- Seals a round cast cover on the elbow end of a robot arm.
- Neighbours, from the cover's centre: outside diameter 160 mm; the cover's rim is about 5 mm wide; five bosses, 18 mm across, stand on a 141 mm circle, the first at the top. An M5 screw passes each. The arm's face is flat and wider than the rim; the opening in it, on the same centre, is 120 mm wide and 124 mm high.
- Squeezed thickness must be 0.8 mm, as the screws allow for that.
- Wires make a free turn inside, so nothing may hang into the arm's opening.
- Keeps out grinding dust and welding fume. Traces of grease inside.
- Opened for service now and then.
- 400 a year.

Two machined faces and light screws call for a flat gasket. Nitrile rubber stands grease and springs back when the cover has been off. A 1 mm sheet squeezed to 0.8 mm gives 20%, enough to seal without pushing the band sideways.

The ring is cut from sheet, 160 mm outside to match the cover. The band is 6 mm wide, 1 mm more than the rim, so a slightly shifted gasket still seals. At each screw it widens into a round ear of 15 mm, inside the 18 mm boss. The extra 1 mm of band lies on the arm's face and does not hang into the opening. The ears reach in furthest, to 63 mm from the centre; the opening ends at 62 mm, so they stay on the face too, by just under 1 mm at the top.

The holes are 5.5 mm. At least 4.7 mm of rubber surrounds each, so the gasket does not tear there when it is lifted off.

CAD program (build123d, mm):

```python
"""Round gasket."""

import math
from collections import namedtuple
from build123d import *

Bolts = namedtuple("Bolts", "points m length grip")  # places on the joint face, thread, screw length, thickness under the head


def polar(radius, angle, about=(0, 0)):
    return about[0] + radius * math.cos(math.radians(angle)), about[1] + radius * math.sin(math.radians(angle))


def circle_of(pcd, count, start=0):
    return [polar(pcd / 2, start + 360 * k / count) for k in range(count)]


CLEARANCE = {3: 3.4, 4: 4.5, 5: 5.5, 6: 6.6, 8: 9, 10: 11, 12: 13.5, 16: 18}
COUNTERBORE = {3: 6.5, 4: 8, 5: 10, 6: 11, 8: 15, 10: 18, 12: 20, 16: 34}
GASKET_SHEET = 1
ROUND_COVER_D = 160
ROUND_COVER_BOLTS = Bolts(circle_of(141, 5, 90), 5, 16, 8)
UP = (Align.CENTER, Align.CENTER, Align.MIN)
CUT, KEEP = Mode.SUBTRACT, Mode.INTERSECT
CENTRE = [(0, 0)]


def stub(plane, d, height, points=CENTRE, taper=0, mode=Mode.ADD):
    """Round bosses that stand on the plane."""
    with Locations(*(plane.location * Pos(*p) for p in points)):
        if taper:
            Cone(d / 2, d / 2 - height * math.tan(math.radians(taper)), height, align=UP, mode=mode)
        else:
            Cylinder(d / 2, height, align=UP, mode=mode)


def cleared(plane, bolts, sink=0, d=0):
    """The clearance holes above a joint face, counterbored by sink."""
    stub(plane, CLEARANCE[bolts.m], bolts.grip, bolts.points, mode=CUT)
    if sink:
        stub(plane.offset(bolts.grip), d or COUNTERBORE[bolts.m], sink, bolts.points, mode=CUT)


def raised(plane, outline, height, taper=0, mode=Mode.ADD):
    """An outline laid on the plane and drawn up along it, or down if the height is negative."""
    face = plane * outline
    face = face if face.normal_at().dot(plane.z_dir) * height > 0 else -face
    extrude(face, abs(height), taper=taper, mode=mode)


def round_outline(inset=0):
    return Face(Wire.make_circle(ROUND_COVER_D / 2 - inset))


outline = round_outline
width = 6
bolts = ROUND_COVER_BOLTS

with BuildPart() as sheet:
    raised(Plane.XY, outline(), GASKET_SHEET)
    raised(Plane.XY, outline(width), GASKET_SHEET, mode=CUT)
    stub(Plane.XY, 3 * bolts.m, GASKET_SHEET, bolts.points)
    raised(Plane.XY, outline(), GASKET_SHEET, mode=KEEP)
    cleared(Plane.XY, bolts)

result = sheet.part
```
